The brush rollers of a pool robot turn under water on fixed stainless axles. Each roller half has a plastic hub at both ends, and each hub needs a plain bearing that takes side load and end thrust.

Datum: the hub's outer face, on the axle's centreline.
- Axle 12 mm across, bright stainless.
- Seat in the PVC hub: 16 mm bore, 16 mm deep.
- A fixed steel sheet stands 3 mm outside the hub's face at one end of the roller and 3.5 mm at the other. It takes the thrust.
- At the inner end that sheet has a slot for the axle, whose far edge can lie 9.3 mm from the centreline.
- Radial load up to 250 N, from belt pull and the robot's weight; 28 rpm.
- Pool water with fine sand, and no grease or seals.
- 4,000 a year, one pattern for both ends.

Load and speed are low: 250 / (12 x 17.5) = 1.2 MPa at 0.02 m/s. A plain acetal bush, wetted by the pool, will do.

The body is 15 mm long and 16.09 mm across, so it presses into the 16 mm seat with a small chamfer to lead it in. The 12.25 mm bore allows for closing up under the press fit and still leaves room for water and fine grit.

The thrust face is a flange 24 mm across. Its 12 mm radius reaches past the slot's edge at 9.3 mm, so it always bears on solid sheet. At 2.5 mm thick, it leaves 0.5 mm of play at one end of the roller and 1 mm at the other.

Body, bore and flange are turned in one chucking, which keeps them true. The thrust face is faced in a second.

The part in CadQuery (millimetres):

```python
"""Roller bush."""

import cadquery as cq

BUSH_D, BUSH_L, BUSH_BORE, BUSH_FLANGE_D, BUSH_FLANGE_T = 16, 15, 12.25, 24, 2.5

r, bore, flange = BUSH_D / 2 + 0.045, BUSH_BORE / 2, BUSH_FLANGE_D / 2

# Half the section of the bush, (r, z)
result = (
    cq.Workplane("XZ")
    .polyline(
        [
            (bore, -BUSH_FLANGE_T),
            (flange, -BUSH_FLANGE_T),
            (flange, 0),
            (r, 0),
            (r, BUSH_L - 1),
            (r - 0.5, BUSH_L),
            (bore, BUSH_L),
        ]
    )
    .close()
    .revolve(360, (0, 0, 0), (0, 1, 0))
)
```
